Two small servo motors in a robot's forearm each drive a toothed belt, and each needs a pulley for 1.3 N·m at peak and up to 6,000 rpm, 600 pulleys a year. From the shoulder of the motor's shaft, the Ø8 shaft is 21.5 long, with a key 2 wide and 15 long that stands 0.8 proud and an M3 thread in its end; the HTD 5M belt is 9 wide, runs from 12 to 21 and needs 20 teeth for the ratio. A separate end plate under the M3 screw will guide the belt's outer edge, and the drive runs dry under a closed cover.

Twenty 5M teeth give an outside of 20 × 5 / π - 1.14 = 30.7. The belt pulls 1.3 / 0.0159 = 82 N, and the key presses on its slot with 325 / (0.8 × 13) = 31 MPa, so 6061-T6 is strong enough and keeps inertia low. The pulley is turned, its grooves are milled and the keyway is broached.

The toothed part is 11 wide, 1 mm more than the belt at each side. On the motor's side a flange of Ø35.7 x 1.5, in one piece with the pulley, keeps the belt on. A Ø16 hub spans the distance to the shaft's shoulder and leaves 3 mm over the keyway.

The length of 22 is 0.5 more than the shaft, so the end plate clamps the pulley against the shoulder. The other end stays open for the belt to slide on.

The part in CadQuery (millimetres):

```python
"""Wrist motor pulley."""

import math
import cadquery as cq

KEYS = {8: (2, 1), 19: (6, 2.8), 22: (8, 3.3)}  # DIN 6885 by shaft: width, depth in the hub
FORK_OUT = 72
SHAFT_D = 8
BELT_PITCH = 5
FLANGE_T = 1.5
GROOVE_DEPTH, GROOVE_R, GROOVE_FLARE, GROOVE_TIP_R = 2.16, 1.56, 7, 0.5  # the 5M groove of JB/T 7512.2
J5_TEETH = (20, 32)
WRIST_BELT_W = 9
PULLEY_END = 97.5
PILOT_H = 2.5
SHOULDER = PILOT_H + 1  # the shaft's, which stands clear of the pilot's face


def polar(radius, angle):
    return radius * math.cos(math.radians(angle)), radius * math.sin(math.radians(angle))


def keyway(shaft, z0, z1):
    width, depth = KEYS[shaft]
    return (
        cq.Workplane("XY", origin=(0, 0, z0))
        .box(shaft / 2 + depth, width, z1 - z0, centered=(False, True, False))
    )


def tip_d(teeth):
    """Outside diameter of an HTD 5M pulley."""
    return round(teeth * BELT_PITCH / math.pi - 1.14, 1)


def groove(teeth):
    """The points of the groove on +x, clockwise about the pulley: tip radius, flank, bottom, flank, tip radius."""
    tip, flare = tip_d(teeth) / 2, cq.Vector(*polar(1, GROOVE_FLARE))
    bottom, normal = cq.Vector(tip - GROOVE_DEPTH + GROOVE_R, 0), cq.Vector(*polar(1, GROOVE_FLARE + 90))
    foot = bottom + normal * (GROOVE_R + GROOVE_TIP_R)
    along = foot.dot(flare)
    centre = foot + flare * (math.sqrt(along ** 2 - foot.Length ** 2 + (tip - GROOVE_TIP_R) ** 2) - along)
    out = centre.normalized()
    side = [
        out * tip,
        centre + (out - normal).normalized() * GROOVE_TIP_R,
        centre - normal * GROOVE_TIP_R,
        bottom + normal * GROOVE_R,
    ]
    side = [(p.x, p.y) for p in side]
    return [*side, (bottom.x - GROOVE_R, 0), *[(x, -y) for x, y in side[::-1]]]


def toothed(teeth, z0, z1):
    points, pitch = groove(teeth), 360 / teeth

    def spot(point, k):
        x, y = point
        return polar(math.hypot(x, y), math.degrees(math.atan2(y, x)) - k * pitch)

    profile = cq.Workplane("XY", origin=(0, 0, z0)).moveTo(*points[0])
    for k in range(teeth):
        p = [spot(point, k) for point in points]
        profile = (
            profile
            .threePointArc(p[1], p[2])
            .lineTo(*p[3])
            .threePointArc(p[4], p[5])
            .lineTo(*p[6])
            .threePointArc(p[7], p[8])
            .threePointArc(polar(tip_d(teeth) / 2, -(k + 0.5) * pitch), spot(points[0], (k + 1) % teeth))
        )
    return profile.close().extrude(z1 - z0)


teeth = J5_TEETH[0]
shaft = SHAFT_D
hub = 16
length = PULLEY_END - FORK_OUT - SHOULDER
width = WRIST_BELT_W + 2

tip, start = tip_d(teeth), length - width
pulley = (
    cq.Workplane("XY")
    .circle(hub / 2)
    .extrude(start - FLANGE_T)
    .faces(">Z")
    .workplane()
    .circle((tip + 5) / 2)
    .extrude(FLANGE_T)
    .union(toothed(teeth, start, length))
    .faces("<Z")
    .workplane()
    .hole(shaft)
    .faces("<Z")
    .edges(cq.selectors.RadiusNthSelector(0))
    .chamfer(0.3)
    .cut(keyway(shaft, 0, length))
)

result = pulley
```
